- Lift-out plate that positions five sample racks, a bottle holder and a wash station in a liquid handler's drip pan.
- Datum: the pan's centre. Pan inside: 429 x 341 mm, rim 13.5 above its floor.
- Four studs at x ±172, y -99 and 118: seats 20 mm across, 4 above the floor; noses 13.7 across, 2.2 high. The rear two locate. Six 4 mm pads also support the plate.
- Rack pins, self-clinching, for 4.5 mm holes: nine at y -151, from x -163 at 39.5 pitch; nine behind them, alternately 228 and 238 back.
- Bottle holder: M3 clinch nuts (4.2 mm holes) at x -84, -4 and 76, y 107 and 155.
- Wash posts: M5 screws from below at x -188, y 123 and 140.5.
- Carries 100 N. Lifted by hand, without tools, for emptying.
- Spilt water, ethanol, methanol.
- 400 a year.

The plate sets where every rack stands, yet must lift out for wiping. Laser-cut and folded 5052 sheet gives the whole hole pattern in one cut. The pin holes are reamed, and the plate is anodised.

- Sheet of 2.28 mm just covers the 2.2 mm stud noses, so racks lie flat.
- The rear left stud has a round 14 mm hole, which leaves 0.15 mm a side. The rear right one has a slot 1 mm longer, and the front holes are 15 mm. So the studs' spacing needn't be exact.
- At 426 x 338 mm it has 1.5 mm of play a side inside the pan, whose walls lead it onto the studs.
- Lips at the front and sides stiffen it and end level with the pan's rim.  They stop 18 mm short of the front corners, so nothing needs welding there.
- At each side, 63 mm of lip rises 8 mm above the rim as a handle.

CAD program (OpenSCAD, mm):

```openscad
// Locator plate. Its origin is the middle of the pan's underside, SHEET below the pan's floor.

$fn = 96;

SHEET = 1.52;
CLEARANCE_5 = 5.5;
CLINCH_HOLE = 4.2;
PAN_H = 15;
STUDS = [for (x = [-172, 172], y = [-99, 118]) [x, y]];
STUD_SHOULDER = 4;
STUD_HOLE = 14;
STUD_PLAY = 1;
LOCATOR_W = 426;
LOCATOR_D = 338;
LOCATOR_T = 2.28;
LIP_END = 18;
LOCATOR_Z = SHEET + STUD_SHOULDER;
HANDLE_L = 63;
HANDLE_TOP = 23;
HANDLE_R = 5;
RACK_PITCH = 79;
FIRST_PIN = -163;
RACK_PIN_HOLE = 4.5;
RACK_PINS = [for (k = [0:8], y = [-151, k % 2 == 1 ? 87 : 77]) [FIRST_PIN + k * RACK_PITCH / 2, y]];
BOTTLE_AT = [-13, 131];
BOTTLE_BAY = 80;
DIVIDERS = [for (k = [-1:1]) BOTTLE_AT[0] + k * BOTTLE_BAY];
RINSE_AT = [-188, 123];
POST_PITCH = 17.5;
DRAIN_AT = [RINSE_AT[0], RINSE_AT[1] + POST_PITCH];

half = LOCATOR_W / 2;
rear = LOCATOR_D / 2;
t = LOCATOR_T;
eps = 0.01;

// Section of the sheet from the middle out to reach, then up to top
module folded(reach, top) {
    polygon(concat(
        [[0, LOCATOR_Z]],
        [for (a = [-90:3.75:0]) [reach - 2 * t * (1 - cos(a)), LOCATOR_Z + 2 * t * (1 + sin(a))]],
        [[reach, top], [reach - t, top]],
        [for (a = [0:-3.75:-90]) [reach - t * (2 - cos(a)), LOCATOR_Z + t * (2 + sin(a))]],
        [[0, LOCATOR_Z + t]]
    ));
}

module slot(length, d) {
    hull()
        for (s = [-1, 1])
            translate([s * length / 2, 0])
                circle(d = d);
}

module outline() {
    polygon([
        [-half + 2 * t, rear],
        [-half + 2 * t, LIP_END - rear],
        [-half + LIP_END, 2 * t - rear],
        [half - LIP_END, 2 * t - rear],
        [half - 2 * t, LIP_END - rear],
        [half - 2 * t, rear]
    ]);
}

module front_lip() {
    rotate([90, 0, -90])
        linear_extrude(2 * (half - LIP_END), center = true)
            folded(rear, PAN_H);
}

// Side view: only the handles stand above the pan's rim
module side_view() {
    difference() {
        union() {
            translate([-rear - 1, 0])
                square([LOCATOR_D + 2, PAN_H]);
            hull() {
                translate([-HANDLE_L / 2, 0])
                    square([HANDLE_L, PAN_H]);
                for (side = [-1, 1])
                    translate([side * (HANDLE_L / 2 - HANDLE_R), HANDLE_TOP - HANDLE_R])
                        circle(HANDLE_R);
            }
        }
        translate([0, HANDLE_TOP - 5.5])
            slot(19, 3);
    }
}

module side_lips() {
    intersection() {
        for (side = [0, 1])
            mirror([side, 0, 0])
                translate([0, rear, 0])
                    rotate([90, 0, 0])
                        linear_extrude(LOCATOR_D - LIP_END)
                            folded(half, HANDLE_TOP);
        rotate([90, 0, 90])
            linear_extrude(LOCATOR_W + 2, center = true)
                side_view();
    }
}

// A hole and a slot at the rear locate on the studs; the front holes are loose.
module stud_holes(d) {
    translate(STUDS[1])
        circle(d = d);
    translate(STUDS[3])
        slot(STUD_PLAY, d);
    for (i = [0, 2])
        translate(STUDS[i])
            circle(d = d + STUD_PLAY);
}

module holes() {
    stud_holes(STUD_HOLE);
    for (p = RACK_PINS)
        translate(p)
            circle(d = RACK_PIN_HOLE);
    // Divider screws
    for (x = DIVIDERS, y = [-24, 24])
        translate([x + 9, BOTTLE_AT[1] + y])
            circle(d = CLINCH_HOLE);
    // Post screws
    for (p = [RINSE_AT, DRAIN_AT])
        translate(p)
            circle(d = CLEARANCE_5);
}

difference() {
    union() {
        translate([0, 0, LOCATOR_Z])
            linear_extrude(t)
                outline();
        front_lip();
        side_lips();
    }
    translate([0, 0, LOCATOR_Z - eps])
        linear_extrude(t + 2 * eps)
            holes();
}
```
